A drone's propeller is held down by one nut, which the fire crew removes in the field with an ordinary spanner. Please design it.

Take the nut's seat as zero. It rests on a wave washer, 12 mm outside and 6.4 mm inside, on a propeller hub 20 mm across. The shaft stands 7.5 mm above the seat, with a right-hand M6 × 1 thread. Nothing limits the height, but the nut should stay within the hub's outline, clear of the blades.

It turns at up to 7,500 rpm, so it must run true and be light. The propeller pulls up on it with 32 N at most; separate pins carry the torque. Water spray should not get into the thread from above. 100 a year.

A spanner and a true-running nose are the two needs, and hexagon bar gives both. I saw 14 mm bar of 6061-T6, drill and tap it, then turn the upper part to a bullet shape on the same axis.

The hexagon is left 5 mm high for the spanner. It measures 16.2 mm across its corners, inside the 20 mm hub, and its flats reach past the 12 mm washer. Above it the nut narrows to 11.5 mm and closes in a rounded nose at 20 mm, which keeps weight near the axis.

The hole is blind, so spray can't enter from above. It is drilled 12 mm deep and threaded for 10 mm. The shaft enters 7.5 mm, so the nut clamps the washer before the shaft reaches the end. With 32 N to hold, aluminium threads of that length are lightly loaded, and the part weighs less than a steel one.

The model, in CadQuery:

```python
"""Propeller nut."""

import math

import cadquery as cq

BEARING_BORE = 6  # the shaft's M6 thread
NUT_AF = 14
NUT_HEX = 5
NUT_D = 11.5
NUT_H = 20
NUT_THREAD = 10
NUT_DRILL = 12


def post(d, z0, z1):
    """Upright cylinder from z0 to z1."""
    return cq.Workplane("XY", origin=(0, 0, z0)).circle(d / 2).extrude(z1 - z0)


outside = (
    cq.Workplane("XZ")
    .moveTo(0, NUT_HEX)
    .lineTo(NUT_AF / 2 - 0.5, NUT_HEX)
    .lineTo(NUT_D / 2, NUT_HEX + 1)
    .lineTo(NUT_D / 2, 9)
    .radiusArc((3.4, NUT_H - 1.9), -20)
    .radiusArc((0, NUT_H), -4)
    .close()
    .revolve(360, (0, 0, 0), (0, 1, 0))
)

nut = (
    cq.Workplane("XY")
    .polygon(6, NUT_AF / math.cos(math.radians(30)))
    .extrude(NUT_HEX)
    .union(outside)
    .cut(post(BEARING_BORE, 0, NUT_THREAD))
    .cut(post(BEARING_BORE - 1, 0, NUT_DRILL))
)

result = nut
```
